Forty wheel hubs a year, four per robot, for a microrobot that weighs 0.64 g. Datum: the hub's inner thrust face, z outward, in mm.

- The steel axle is 0.62 in diameter with a flat 0.1 deep, and reaches z 1.10. The hub must slide 0.25 either way on it before it is fixed, to set the end play.
- The neighbouring pinion has a root diameter of 1.1. Its mating gear comes within 0.6 of the axis, and may drift to z 0.03.
- A fixed pin head comes within 1.9 of the axis, up to z 0.38.
- The rubber tyre is 4.2 in diameter and 1.6 wide, and its inner face lies at z 0.52. Its bore is 1.4, widens to 1.8 from z 1.97 outward, and is stretched on over a film of silicone grease. It must stay on, yet slip round at about 0.13 mNm as the overload clutch.
- Nothing beyond z 2.5.

Use is dry and indoors. The tyre must run true.

The hub has to slip past the gears and then hold a tyre that may turn. I turn it from ABS rod, with socket, thrust face, disc and tyre seat in one holding, so that the wheel runs true.

A boss of 1.0 mm stays under the pinion's roots and clears the mating teeth by 0.1. At z 0.27 it widens to a flange of 3.6 × 0.25 mm, which backs the tyre and passes the pin head by 0.1. The tyre seat is 1.6 mm in diameter and ends in a bead of 1.8, so the tyre can slip round but not walk off.

The socket starts round for 0.25 mm, which gives the sliding range, and is then broached with a flat for the torque. It ends in a 0.7 mm cross hole at z 1.45. Broaching chips leave there and glue enters there, and the tyre covers it afterwards.

The part in build123d (millimetres):

```python
"""Hub."""

from build123d import *

WIDTH = 10.0
TYRE_Y = 3.35
END_PLAY = 0.03  # each side
RUNNING_PLAY = 0.03  # on the diameter
GLUE_PLAY = 0.03  # on the diameter
LEAD_IN = 0.05
SETTING = 0.25  # hubs slide so far either way before they are glued, which takes up the scatter of the printed walls
CASE_Y = 2.4
SPUR_W = 0.35
THRUST_BOSS_T = 0.05
SPUR_LENGTH = THRUST_BOSS_T + SPUR_W
SPUR_Y = CASE_Y + END_PLAY
AXLE_BORE = 0.65
AXLE_D = AXLE_BORE - RUNNING_PLAY
FLAT_DEPTH = 0.1
HUB_Y = SPUR_Y + SPUR_LENGTH
HUB_LENGTH, HUB_CHAMFER = WIDTH / 2 - HUB_Y, 0.1
HUB_BEAD_D, HUB_BEAD_T = 1.8, 0.2
HUB_FLANGE_D, HUB_FLANGE_T = 3.6, 0.25
TYRE_AT = TYRE_Y - HUB_Y  # from the hub's thrust face
HUB_FLANGE_AT = TYRE_AT - HUB_FLANGE_T
HUB_SEAT_D = 1.6  # the tyre turns between flange and bead if it is overloaded
HUB_BOSS_D = 1.0  # under the roots of the pinion beside it, clear of the mating teeth
CROSS_HOLE_D = 0.7
CROSS_HOLE_AT = 1.45
BASE = (Align.CENTER, Align.CENTER, Align.MIN)


def d_hole(shaft_d, flat_depth, play=GLUE_PLAY):
    """The hole for a shaft with a flat toward +x."""
    with BuildSketch(mode=Mode.PRIVATE) as hole:
        Circle((shaft_d + play) / 2)
        with Locations(((shaft_d + play) / 2 - flat_depth, 0)):
            Rectangle(shaft_d, 2 * shaft_d, align=(Align.MIN, Align.CENTER), mode=Mode.SUBTRACT)
    return hole.sketch


with BuildPart() as hub:
    Cylinder(HUB_BOSS_D / 2, HUB_FLANGE_AT, align=BASE)
    with Locations((0, 0, HUB_FLANGE_AT)):
        Cylinder(HUB_FLANGE_D / 2, HUB_FLANGE_T, align=BASE)
        Cylinder(HUB_SEAT_D / 2, HUB_LENGTH - HUB_FLANGE_AT, align=BASE)
    chamfer(hub.edges().filter_by(GeomType.CIRCLE).group_by(SortBy.RADIUS)[-1].sort_by(Axis.Z)[0], LEAD_IN)
    with Locations((0, 0, HUB_LENGTH - HUB_BEAD_T)):
        Cylinder(HUB_BEAD_D / 2, HUB_BEAD_T, align=BASE)
    chamfer(hub.edges().sort_by(Axis.Z)[-1], HUB_CHAMFER)
    # Socket: a round mouth, then the flat.
    with Locations(Plane((0, 0, 0), z_dir=(0, 0, -1))):
        CounterSinkHole(AXLE_BORE / 2, AXLE_BORE / 2 + LEAD_IN, SETTING, 90)
    extrude(d_hole(AXLE_D, FLAT_DEPTH), amount=CROSS_HOLE_AT, mode=Mode.SUBTRACT)
    with Locations(Plane.YZ * Pos(Y=CROSS_HOLE_AT)):
        Cylinder(CROSS_HOLE_D / 2, HUB_BEAD_D, mode=Mode.SUBTRACT)

result = hub.part
```
